Seven cables pass up through the middle of an oil-filled gearbox. A tube has to keep them dry. 1,200 are needed a year.

Heights are from the underside of the casting above the gearbox, which holds the tube.

- The casting has a 70 mm bore, which runs 21 mm upward from the datum and is open at the top, and a flat face 90 mm across round its mouth.
- From 12 to 214 mm below, a gear with a 72 mm bore turns round the tube at up to 1,800 rpm.
- From 216 to 236 mm below, a ring with a 70 mm bore turns together with the tube. It holds an O-ring at 222 mm, 68.9 mm inside and 3 mm thick.
- Oil stands up to 22 mm below the datum.
- The cables need a clear circle of 54 mm. A rubber bush will close the top.
- The tube goes in from below the casting, and the O-ring is then passed blind.

Oil outside, cables inside and a fast gear between two fixed ends call for a straight, round, leak-free wall. The sleeve is turned in one piece from S355 tube, so no weld lies in the oil.

The bore is 62 mm, 8 mm more than the cables need, which leaves rubber round them in the bush. The outside is 69.6 mm: the wall is 3.8 mm and the gear clears it by 1.2 mm all round.

An 80 mm collar, 6 mm thick, stops against the casting's face and sets the height. Above it a 69.9 mm spigot, 22 mm long, passes through the bore and stands 1 mm out at the top. The gap, 0.05 mm all round, is filled with adhesive, which holds the sleeve and seals it.

The lower end reaches 232 mm below the datum, 10 mm past the O-ring. Its nose tapers from 66 to 69.6 mm over 5 mm, so it enters the 68.9 mm ring and opens it without cutting.

CAD program (OpenSCAD, mm):

```openscad
// Cable sleeve. It stands on its lower end at z = 0; the casting's face, from which the brief measures, is at z = 232.

$fn = 180;

LEAD = 0.5;
GLUE = 0.1;

nose_d = 66;
nose_end = 1;
nose_lead = nose_end / 3;
taper_end = 6;
body_d = 69.6;
collar_d = 80;
collar_z = 226;
face_z = 232;
spigot_d = 70 - GLUE;
bore_d = 62;
height = 254;

// The line (r, z) of the outside, with a lead-in at each edge that stands out.
outer = [
    // its nose opens the O-ring
    [nose_d / 2 - nose_lead, 0],
    [nose_d / 2, nose_lead],
    [nose_d / 2, nose_end],
    [body_d / 2, taper_end],
    [body_d / 2, collar_z],
    [collar_d / 2 - LEAD, collar_z],
    [collar_d / 2, collar_z + LEAD],
    [collar_d / 2, face_z - LEAD],
    [collar_d / 2 - LEAD, face_z],
    [spigot_d / 2, face_z],
    [spigot_d / 2, height - LEAD],
    [spigot_d / 2 - LEAD, height]
];

// The bore, from the top down.
bore = [
    [bore_d / 2 + LEAD, height],
    [bore_d / 2, height - LEAD],
    [bore_d / 2, LEAD],
    [bore_d / 2 + LEAD, 0]
];

rotate_extrude()
    polygon(concat(outer, bore));
```
